Front and right side of the hood over a torch carriage. A second sheet, welded on, forms top and left side. Measure from the outer front right corner, at the foot.

- Hood: 180 mm wide, 250 mm deep, 232 mm high outside; the other sheet's top lies over the right side's upper edge, and ends 1.5 mm behind the front face.
- Right side, M4 screws into the deck: 35 and 215 mm back, 6 mm up.
- Right side, a parked valve set of about 0.8 kg: two M4 screws 88 and 108 mm back, 204 mm up. Three M8 x 1 hose nipples at 75, 98 and 121 mm back, 86 mm up.
- Front, a trim band on two M4 studs with 5.5 mm flanges: 30 and 150 mm from the corner, 208.5 mm up.
- Inside, the lifter's plate travels up to 152 mm above the foot, only 3 mm behind the hood's front face.
- Sparks from below; visible surface. 60 a year.

Three millimetres between outer face and moving plate must hold both the metal and the clearance. I use 1.5 mm DC01 sheet, which leaves 1.5 mm of air. Thicker sheet would risk rubbing if the front were dented.

Front and side are one piece with a single fold, so the most visible corner has no weld to dress, and the corner stiffens both faces. The blank is laser cut with all its holes. The height is 230.5 mm, so the other sheet's top closes over the side's edge. Along the front the two sheets meet corner to corner, and the weld is stitched into the notch of 1.5 x 1.5 mm between them. The stitches are dressed flush with the front, since the trim band lies over them.

The stud holes are 6 mm wide and pass the studs' flanges, so the band can lie flat on the front. The valve set's screws sit high on the side, close to the welded top, where the sheet is stiffest. The nipples have plain 9 mm holes.

Edges are brushed to a 0.3 mm break, since the hood is lifted off by hand, and the welded hood is powder coated.

CAD program (CadQuery, mm):

```python
"""Hood front. Front and right side.

x runs to the right from the hood's middle, y to the back, z up from the floor.
The outer front right corner, at the foot, is (90, 1010, 972).
"""

import cadquery as cq

BOTH = (1, -1)
CLEAR = {3: 3.4, 4: 4.5, 5: 5.5, 6: 6.6, 8: 9, 10: 11}  # clearance holes by thread
EDGE_BREAK = 0.3  # brushed onto cut edges that a hand meets, where the piece is too large or limp for the tumbler
BLOCK_TOP = 45
BEAM_TOP = 928
PLATE_T = 10  # truck plates, beam flanges, deck and drive plates
SKIN = 1.5  # covers and hood
LASER_PLAY = 0.5  # of a laser-cut hole round a spigot
DECK_Z = BEAM_TOP + BLOCK_TOP
HOOD_W, HOOD_FRONT, HOOD_REAR, HOOD_LOW, HOOD_TOP = 180, 1010, 1260, 972, 1204
HOOD_PLAY = 0.4
BAND_H = 47
BAND_SCREW = 60
STUD_FLANGE = 5.5
HOOD_SCREWS = (1045, 1225)
VALVE_Y = 1108
VALVE_Z = 1232
HOLDER_SCREWS = (20, 56)
NIPPLE_Y, NIPPLE_Z = (1085, 1108, 1131), 1058

HOOD_SCREW_Z = DECK_Z + PLATE_T / 2
HOOD_END = HOOD_REAR - HOOD_PLAY
BAND_Z = HOOD_TOP - BAND_H / 2

right = HOOD_W / 2
bend = 2 + SKIN  # outside radius of the fold

# The bent sheet
hood = (
    cq.Workplane("XY", origin=(0, 0, HOOD_LOW))
    .moveTo(-right, HOOD_FRONT)
    .lineTo(right - bend, HOOD_FRONT)
    .tangentArcPoint((right, HOOD_FRONT + bend), relative=False)
    .lineTo(right, HOOD_END)
    .lineTo(right - SKIN, HOOD_END)
    .lineTo(right - SKIN, HOOD_FRONT + bend)
    .tangentArcPoint((right - bend, HOOD_FRONT + SKIN), relative=False)
    .lineTo(-right, HOOD_FRONT + SKIN)
    .close()
    .extrude(HOOD_TOP - SKIN - HOOD_LOW)
)

# Along the outline of the sheet, on both sides; holes stay square
hood = (
    hood.faces("<Z or >Z or <X or >Y")
    .edges()
    .filter(lambda edge: abs(edge.Length() - SKIN) > 0.001)
    .chamfer(EDGE_BREAK)
)

# Holes in the right side
side_face = cq.Workplane("YZ", origin=(right, 0, 0))
hood = (
    hood.copyWorkplane(side_face)
    .pushPoints(
        [(s, HOOD_SCREW_Z) for s in HOOD_SCREWS]
        + [(VALVE_Y + side * HOLDER_SCREWS[0] / 2, VALVE_Z - HOLDER_SCREWS[1]) for side in BOTH]
    )
    .hole(CLEAR[4], SKIN)
    .copyWorkplane(side_face)
    .pushPoints([(s, NIPPLE_Z) for s in NIPPLE_Y])
    .hole(CLEAR[8], SKIN)
)

# Holes in the front
hood = (
    hood.copyWorkplane(cq.Workplane("XZ", origin=(0, HOOD_FRONT, 0)))
    .pushPoints([(side * BAND_SCREW, BAND_Z) for side in BOTH])
    .hole(STUD_FLANGE + LASER_PLAY, SKIN)
)

result = hood
```
